On a rehabilitation glove, a soft bellows runs along the back of each finger and pushes the fingertip round. I need the piece that holds its far end to the cloth.

Take the bellows' axis and the middle of its last land as datum. The land is 13.2 mm in diameter and 7 mm long, closed flush at its outer end by a soft plug; 20 mm folds begin behind it. The cloth's face is 14 mm below the axis. A post stands up from it on the centreline, right under the middle of the land, 3.6 mm along the finger, 9 mm across and 5 mm high. Its two sprung ends have barbs 0.45 mm proud, whose undersides are 3 mm above the cloth.

At 100 kPa the bellows pushes outward with 19 N; under vacuum it pulls back with 6 N. It is laid in from one side once your piece is on the cloth. Expect sweat and knocks. We need 100,000 a year.

The 19 N push acts 14 mm above the cloth, so the piece has to be stiff, and the post's barbs need firm sills. I injection mould it in PA6.

A hook with a 13.3 mm bore holds the land. Its mouth is open over about 110 degrees on one side: the soft land squeezes in sideways, and the remaining 250 degrees keep it there. Beyond the land a closed 2 mm shield backs the soft plug, so thrust goes into solid plastic. The pull of the vacuum is left to a glued land. The shield's outer edge is rounded 1.5 mm, because it sits at the fingertip.

The foot is 13 mm wide with a socket of 3.7 × 9.1 mm, 5.3 mm deep, flared at the entry to press the barbs in. They catch in two windows that run right through the foot along the finger. That is also the way the mould opens, so only the socket needs a slide.

CAD program (build123d, mm):

```python
"""Tip anchor."""

from build123d import *

DRAFT = 1
ROOT_D = 12
BELLOWS_WALL = 0.6
CUFF_D = ROOT_D + 2 * BELLOWS_WALL
BOND_PLAY = 0.1
CLIP_LENGTH, HOOK_D, HOOK_END, JAW_END = 7, 17, 55, 160  # the mouth lies between so many degrees from the top
FOOT_WIDTH, FOOT_HEIGHT, LEVER = 13, 7, 14  # lever: from the bellows' axis to the cloth
SHIELD = 2
POST = (3.6, 9)
POST_DEPTH = 5
POST_PLAY = 0.1
CATCH_AT = 3


def hook_section(x, closed=False):
    """The hook's section across the bellows; its mouth flares, to lead the soft land in. Closed, it is the anchor's end shield."""
    outer, bore, foot = HOOK_D / 2, (CUFF_D + BOND_PLAY) / 2, FOOT_WIDTH / 2
    with BuildSketch(Plane.YZ.offset(x)) as section:
        Circle(outer)
        Polygon((-foot, -LEVER), (foot, -LEVER), (outer, 0), (-outer if closed else -foot, 0), align=None)
        if not closed:
            Circle(bore, mode=Mode.SUBTRACT)
            lip, jaw = (Vector(0, bore).rotate(Axis.Z, end) for end in (HOOK_END, JAW_END))
            Polygon((0, 0), (2 * lip.X, 2 * lip.Y), (-HOOK_D, FOOT_HEIGHT - LEVER), (-foot, FOOT_HEIGHT - LEVER), (jaw.X, jaw.Y), align=None, mode=Mode.SUBTRACT)
            fillet(section.vertices().sort_by_distance(lip)[0], 0.8)
    return section.sketch


def socket():
    """The room in the foot for the post."""
    with BuildPart() as room:
        with BuildSketch(Plane.XY.offset(-LEVER)):
            Rectangle(POST[0] + POST_PLAY, POST[1] + POST_PLAY)
        extrude(amount=POST_DEPTH + 0.3, taper=DRAFT / 2)
        with BuildSketch(Plane.XY.offset(-LEVER)):  # lead-in
            Rectangle(POST[0] + 0.9, POST[1] + 0.9)
        extrude(amount=0.6, taper=45)
    return room.part


def catch_windows():
    """Through the foot, on each side of the socket: the prongs catch on their sills."""
    with BuildPart() as windows:
        with Locations(*((0, side * (POST[1] / 2 + 0.1), CATCH_AT - POST_PLAY / 2 - LEVER) for side in (1, -1))):
            Box(HOOK_D, 1.4, POST_DEPTH - CATCH_AT, align=(Align.CENTER, Align.CENTER, Align.MIN))
    return windows.part


half = CLIP_LENGTH / 2
with BuildPart() as anchor:
    extrude(hook_section(half), amount=-CLIP_LENGTH, taper=DRAFT / 2)
    extrude(hook_section(half, closed=True), amount=SHIELD, taper=DRAFT)
    fillet(anchor.faces().sort_by(Axis.X)[-1].edges(), SHIELD - 0.5)
    add(socket(), mode=Mode.SUBTRACT)
    add(catch_windows(), mode=Mode.SUBTRACT)

result = anchor.part
```
